- Joins the upper arm's tube of a robot to the housing of its elbow joint.
- Datum: the end face of the housing's socket, z toward the tube, on their common axis.
- Socket: 97 mm H7, 8 mm deep. 24 countersunk M3 screws come in radially at z −4.2, the first at 7.5°. A slot at 180° takes a 3 mm pin at z −3.
- A seal presses on this part at z 0.5, between 104 and 106 mm diameter.
- Tube: 96 mm outside, starts at z 47, bored to 90 mm for 31 mm. Six countersunk M3 screws sit 4.5 mm from its end, the first at 0°.
- A wiring harness may need to pass inside.
- Load: 288 N m in bending when the elbow brake closes.
- Indoor use, IP54; 400 needed yearly.

Every surface here is round about one axis and the diameter only falls from 106 to 96 mm, so the part is turned from 6061-T6. A casting would still need both ends turned, and the blank weighs only about 2 kg.

One end is a 96.97 mm plug for the socket, with a 6 mm wall for the M3 threads and the pin's reamed hole. A collar of 106 mm gives the seal its face. From there the outside runs down to the tube's 96 mm by about z 42, with a 160 mm radius that avoids a sharp change of section.

The other end is an 89.9 mm spigot, 30 mm long, bonded and screwed into the tube. The 0.1 mm difference in diameter leaves a glue line of 0.05 mm all round. Its wall is 5 mm, and 288 N m bends it with 288,000 / 26,600 = 11 MPa.

The bore is 80 mm at its narrowest, ample for a harness.

The part in CadQuery (millimetres):

```python
"""Elbow cone."""

from math import atan2, cos, sin, tan
import cadquery as cq

SLIP = 0.03
BOND = 0.1
EDGE = 0.5  # lead-in chamfer
GAP = 0.5  # between the two sides of a seam
LAP_WALL = 3
TUBE_LAP = 30
FITTING_WALL = 5
TUBE_SCREWS, TUBE_SCREW_M, TUBE_SCREW_AT = 6, 3, 4.5
KEY_TURN = 180
KEY_AT = 3
DOWEL_D = 3

# the elbow's branch, with z = 0 on its end face
d, band, socket = 108, 8, 97
seam_screws, seam_m = 24, 3
seam_at = band / 2 + 0.2

tube_d, length = 96, 47
knee, radius = 24, 160  # knee: z of the corner where the straight flare would meet tube_d; radius rounds that corner

narrow = tube_d - 2 * (LAP_WALL + FITTING_WALL)
wide = max(socket - 4 * seam_m, narrow)
wall = (socket - wide) / 2

r_socket = (socket - SLIP) / 2
r_rim = d / 2 - 1
r_tube = tube_d / 2
r_lap = (tube_d - 2 * LAP_WALL - BOND) / 2

flare = atan2(r_rim - r_tube, knee - 2)  # from the axis
reach = radius * tan(flare / 2)


def radial_holes(count, hole_d, start, mouth_d, z, depth):
    """Holes through the wall, from mouth_d inward."""
    tool = cq.Solid.makeCylinder(hole_d / 2, depth + 0.7, cq.Vector(0.1, 0, 0), cq.Vector(-1, 0, 0))
    return (
        cq.Workplane("XY", origin=(0, 0, z))
        .polarArray(mouth_d / 2, start, 360, count)
        .eachpoint(lambda at: tool.moved(at), useLocalCoordinates=True)
    )


piece = (
    cq.Workplane("XZ")
    .moveTo(wide / 2, -band)
    .lineTo(r_socket - EDGE, -band)
    .lineTo(r_socket, -band + EDGE)
    .lineTo(r_socket, GAP)
    .lineTo(r_rim, GAP)
    .lineTo(r_rim, 2)
    .lineTo(r_tube + reach * sin(flare), knee - reach * cos(flare))
    .tangentArcPoint((r_tube, knee + reach), relative=False)
    # The spigot that is bonded into a link tube
    .lineTo(r_tube, length)
    .lineTo(r_lap, length)
    .lineTo(r_lap, length + TUBE_LAP - 1)
    .lineTo(r_lap - 1, length + TUBE_LAP)
    .lineTo(narrow / 2, length + TUBE_LAP)
    .lineTo(narrow / 2, 0.85 * length)
    .lineTo(wide / 2, 14)
    .close()
    .revolve(360, (0, 0, 0), (0, 1, 0))
)

result = (
    piece
    .cut(radial_holes(seam_screws, seam_m, 180 / seam_screws, socket, -seam_at, wall))
    .cut(radial_holes(1, DOWEL_D, KEY_TURN, socket, -KEY_AT, wall))
    .cut(radial_holes(TUBE_SCREWS, TUBE_SCREW_M, 0, tube_d - 2 * LAP_WALL, length + TUBE_SCREW_AT, FITTING_WALL))
)
```
